- Holds up a level plastic shipping tube, 12.5 mm wide, between its end supports while parts are blown out of it. Two per machine, 80 a year.
- It rides on the rod of a small upright air cylinder: M3 thread, 7 mm long, above a shoulder. Stroke 10 mm, thrust 10 N, spring return.
- Heights from the cylinder's top face: rod shoulder at 1 mm when in and 11 mm when out. The tube's underside is then at 29.6 mm.
- When in, it must let tubes slide across at 22 mm.
- It passes a deck that lies between 4 and 16 mm, through a 26 mm hole on the same axis.
- Below the deck, up to 4 mm, a plate stands 8 mm to one side of the axis.
- A knocker strikes the tube from above with up to 10 N.

The tube's underside is at 29.6 mm and the extended shoulder at 11 mm, so the steady is 18.6 mm high. Drawn in, its top lies at 19.6 mm, 2.4 mm under the passing tubes.

The head is 24 mm across, which leaves 1 mm all round in the deck's hole. It is wider than the tube, so the tube needn't lie exactly on the axis. A recess of 10 mm, 1 mm deep, leaves a ring to bear on.

The foot is only 10 mm across. When the steady is in, its lowest 3 mm sit beside the plate, 8 mm from the axis; a straight 24 mm body would strike it. A cone joins foot and head.

The M3 thread is 8 mm deep for a 7 mm stud, so the foot seats on the rod's shoulder and sets the height. All of it is round, so it is turned from 6061 bar and tapped.

The model, in CadQuery:

```python
"""Steady. Carries the tube between its end supports.

z = 0 is the foot's underside, on the rod's shoulder: 1 mm above the cylinder's top face when in, 11 mm when out.
"""

import cadquery as cq

PIPE_D = 9.728  # G1/8, ISO 228
PITCH = {2: 0.4, 3: 0.5, 4: 0.7, 5: 0.8, 6: 1, 8: 1.25, PIPE_D: 0.907, 12: 1.75, 16: 2}
TUBE_WALL = 1
CHANNEL_Z = (122, 126)
DROP = 0.2
STROKE = 10
SMALL_THREAD_Z = (1, 8)
STEP_Z = CHANNEL_Z[0] + 2 * DROP
WORK_Z = STEP_Z + DROP - TUBE_WALL
STEADY_CYLINDER_Z = 92


def extent(span):
    return abs(span[1] - span[0])


def turned(corners):
    """A closed section of (diameter, z) corners, revolved about Z."""
    return (
        cq.Workplane("XZ")
        .polyline([(d / 2, z) for d, z in corners])
        .close()
        .revolve(360, (0, 0, 0), (0, 1, 0))
    )


def tap_hole(body, face, d, depth):
    """Blind; the core hole runs on under the thread."""
    body = body.faces(face).workplane().hole(d, depth)
    return body.faces(face).workplane().hole(d - PITCH[d], depth + 2 * PITCH[d])


top = WORK_Z - STEADY_CYLINDER_Z - STROKE - 1
steady = turned([(0, 0), (10, 0), (10, 7), (24, top - 4), (24, top - 0.5), (23, top), (0, top)])
steady = tap_hole(steady, "<Z", 3, extent(SMALL_THREAD_Z) + 1)
steady = steady.faces(">Z").workplane().hole(10, 1)

result = steady
```
